The breaker's charging unit hangs on one sheet partition, and its chain would bend that. Design a tie from the unit to a second partition.

Datum is an M8 thread in a lug on the second partition. The unit offers two M6 threads, 67 and 147 mm to the right and both 31 mm below the datum. Lug and unit end in one common plane.

The second partition, 4 mm thick, crosses this plane from 14 to 18 mm right of the datum; it is cut away from 21 mm below the datum downward. The first partition stands at 159 mm. The cover is 17 mm in front of the plane.

To tension the chain the unit slides up to 3 mm down or 1 mm up, and must then be locked. The chain pulls upward with 0.95 kN, 97 mm right of the datum. Indoor use; 1,000 a year, one in each breaker.

All three seats share a plane, so a flat plate does the job: 4 mm mild steel, laser cut without a bend and zinc plated.

The partition in the way gives it an L shape. The long arm passes below the partition's edge with 3 mm to spare, and a 24 mm wide upright rises to the lug on the far side, 2 mm clear of the sheet. With the unit raised by 1 mm there are still 2 mm above the arm.

The M8 hole is a slot 10 mm wide with 4 mm of travel, which covers the whole chain adjustment. The two M6 screws sit in plain 6.6 mm holes, since the stay moves with the unit.

Between its two supports the chain's pull leaves 950 x 62/159 = 370 N for the stay. That bends the arm most at the first M6 hole, where it is 23 mm high: 370 x 67/245 mm³ = 100 MPa, less than half the yield stress.

The part in build123d (millimetres):

```python
"""Motor stay. Ties the charging unit to the second partition too, so that the chain pulls between two supports and bends neither.

x runs to the right, y to the rear, z up. The datum, the lug's M8 thread, stands at x = 27, z = 168; the common plane is y = 20.
"""

from math import acos, atan2, cos, degrees, dist, radians, sin
from build123d import *

FRAME_T = 4
OUTER_X = 186
CASE_FRONT = 20
STAY_SCREWS = [(94, 137), (174, 137)]
STAY_BOLT = (27, 168)
CHAIN_TAKE_UP = (-3, 1)
CUT = Mode.SUBTRACT
WAYS = {"x": (1, 0, 0), "y": (0, 1, 0), "z": (0, 0, 1), "-x": (-1, 0, 0), "-y": (0, -1, 0), "-z": (0, 0, -1)}
ORIGIN = (0, 0)


def polar(centre, radius, angle):
    return centre[0] + radius * cos(radians(angle)), centre[1] + radius * sin(radians(angle))


def heading(start, end):
    return degrees(atan2(end[1] - start[1], end[0] - start[0]))


def across(axis, at=0):
    """The sketch plane across an axis. Its coordinates are (y, z), (x, z) or (x, y)."""
    return {"x": Plane.YZ.offset(at), "y": Plane.XZ.offset(-at), "z": Plane.XY.offset(at)}[axis]


def outline(corners):
    """A polygon. A third number rounds its corner."""
    with BuildSketch() as sketch:
        ordered = corners if sum(a[0] * b[1] - a[1] * b[0] for a, b in zip(corners, [*corners[1:], corners[0]])) > 0 else corners[::-1]
        Polygon(*[corner[:2] for corner in ordered], align=None)
        for u, v, *radius in corners:
            if radius and radius[0]:
                fillet(sketch.vertices().sort_by_distance((u, v, 0))[0], radius[0])
    return sketch.sketch


def wrapped(*circles):
    """The outline round circles (centre, radius), given anticlockwise."""
    normals = [heading(a, b) - degrees(acos((r - s) / dist(a, b))) for (a, r), (b, s) in zip(circles, [*circles[1:], circles[0]])]
    with BuildSketch() as sketch:
        with BuildLine():
            for k, (centre, radius) in enumerate(circles):
                arrive, leave = normals[k - 1], normals[k]
                ThreePointArc(*[polar(centre, radius, a) for a in (arrive, arrive + (leave - arrive) % 360 / 2, leave)])
                Line(polar(centre, radius, leave), polar(*circles[(k + 1) % len(circles)], leave))
        make_face()
    return sketch.sketch


def obround(start, end, width):
    return wrapped((start, width / 2), (end, width / 2))


def pad(axis, section, start, end, mode=Mode.ADD):
    """Extrudes a sketch, or the polygon of a list of corners, along an axis."""
    sketch = outline(section) if isinstance(section, list) else section
    extrude(across(axis, min(start, end)) * sketch, abs(end - start), dir=WAYS[axis], mode=mode)


def boss(axis, diameter, start, end, centres=(ORIGIN,), mode=Mode.ADD):
    with BuildSketch() as circles:
        with Locations(*centres):
            Circle(diameter / 2)
    pad(axis, circles.sketch, start, end, mode)


def drill(axis, diameter, start, end, centres=(ORIGIN,)):
    boss(axis, diameter, start, end, centres, CUT)


(x, z), end = STAY_BOLT, OUTER_X - 3
with BuildPart() as stay:
    pad("y", [(x - 12, 118, 20), (end, 124, 4), (end, 144, 4), (x + 12, 144, 2), (x + 12, z + 15, 6), (x - 12, z + 15, 6)], CASE_FRONT - FRAME_T, CASE_FRONT)
    pad("y", obround(*[(x, z - shift) for shift in CHAIN_TAKE_UP], 10), 0, CASE_FRONT, CUT)
    drill("y", 6.6, 0, CASE_FRONT, STAY_SCREWS)

result = stay.part
```
